Two track units rock in opposite senses because one shaft across the chassis ties them together. We need that shaft.

Measured from the robot's middle, on each side:
- a lever with a 20 mm bore lies from 81.5 to 96.5 mm, held by a 6 × 6 × 14 mm parallel key with square ends (DIN 6885 B). The two levers point opposite ways.
- a plastic bush with a 20.1 mm bore runs from 97 to 113 mm.

The levers slide on from the ends, and nothing else holds them along the shaft. Laden, each lever's link loads the shaft with about 610 N on a 45 mm arm, in a plane 76 mm from the middle. The shaft swings 10° each way, in a space that gets some spray. Make 60 a year.

The opposed levers twist the shaft with 610 × 0.045 = 27 N·m. Each link also pushes 105 - 76 = 29 mm inboard of its bush's middle, which bends the shaft with 610 × 0.029 = 18 N·m. So torsion, bending and two good journals are the task. I turn it from C45 bar and zinc plate it against spray.

Between the levers it stays 25 mm thick. That leaves a 2.5 mm shoulder at 81.5 mm on each side, which stops the lever from moving inward; the bush stops it outward, with 0.5 mm of play. Twist and bending are hardest on the keyed journal: taken as a 16.5 mm round, it sees 16 × 27,000 / (π × 16.5³) = 31 MPa from the twist and 32 × 18,000 / (π × 16.5³) = 41 MPa from the bending. Together that is √(41² + 3 × 31²) = 68 MPa, low for this steel.

The journals are 19.94 mm and run to 113 mm, so they use all 16 mm of each bush. The pressure is 610 / (20 × 16) = 1.9 MPa, low for plastic.

The key seats are 3.5 mm deep and face opposite ways, as the levers do. Each is 20 mm long, because a 6 mm cutter leaves round ends and the square key needs its full 14 mm between them.

The part in OpenSCAD (millimetres):

```openscad
// Cross shaft.

$fn = 96;

KEY_W = 6;
KEY_SEAT = 3.5;
LEAD = 0.5;  // lead-in chamfers
AXLE_D = 20;
LEVER_T = 15;
LEVER_X = 81.5;
SHAFT_D = 25;
SHAFT_BUSH = [26, 52, 4];
CHASSIS_X = 109;
SHAFT_HALF = CHASSIS_X + SHAFT_BUSH[2];  // each journal runs through the wall, on the whole length of its bush
KEY_Z = LEVER_X + LEVER_T / 2;
KEY_L = 14;
journal = AXLE_D - 0.06;

module slot_face(length, width) {
    hull()
        for (end = [-1, 1])
            translate([end * (length - width) / 2, 0])
                circle(d = width);
}

// A DIN 6885 key seat toward plus or minus x, between two heights.
module key_seat(side, start, end, radius) {
    translate([side * (radius - KEY_SEAT), 0, (start + end) / 2])
        rotate([0, side * 90, 0])
            linear_extrude(2 * KEY_SEAT)
                slot_face(abs(end - start), KEY_W);
}

module shaft() {
    rotate_extrude()
        polygon([
            [0, -SHAFT_HALF],
            [journal / 2 - LEAD, -SHAFT_HALF],
            [journal / 2, -SHAFT_HALF + LEAD],
            [journal / 2, -LEVER_X],
            [SHAFT_D / 2, -LEVER_X],
            [SHAFT_D / 2, LEVER_X],
            [journal / 2, LEVER_X],
            [journal / 2, SHAFT_HALF - LEAD],
            [journal / 2 - LEAD, SHAFT_HALF],
            [0, SHAFT_HALF]
        ]);
}

difference() {
    shaft();
    for (side = [1, -1])
        key_seat(side, side * (KEY_Z - (KEY_L + KEY_W) / 2), side * (KEY_Z + (KEY_L + KEY_W) / 2), AXLE_D / 2);
}
```
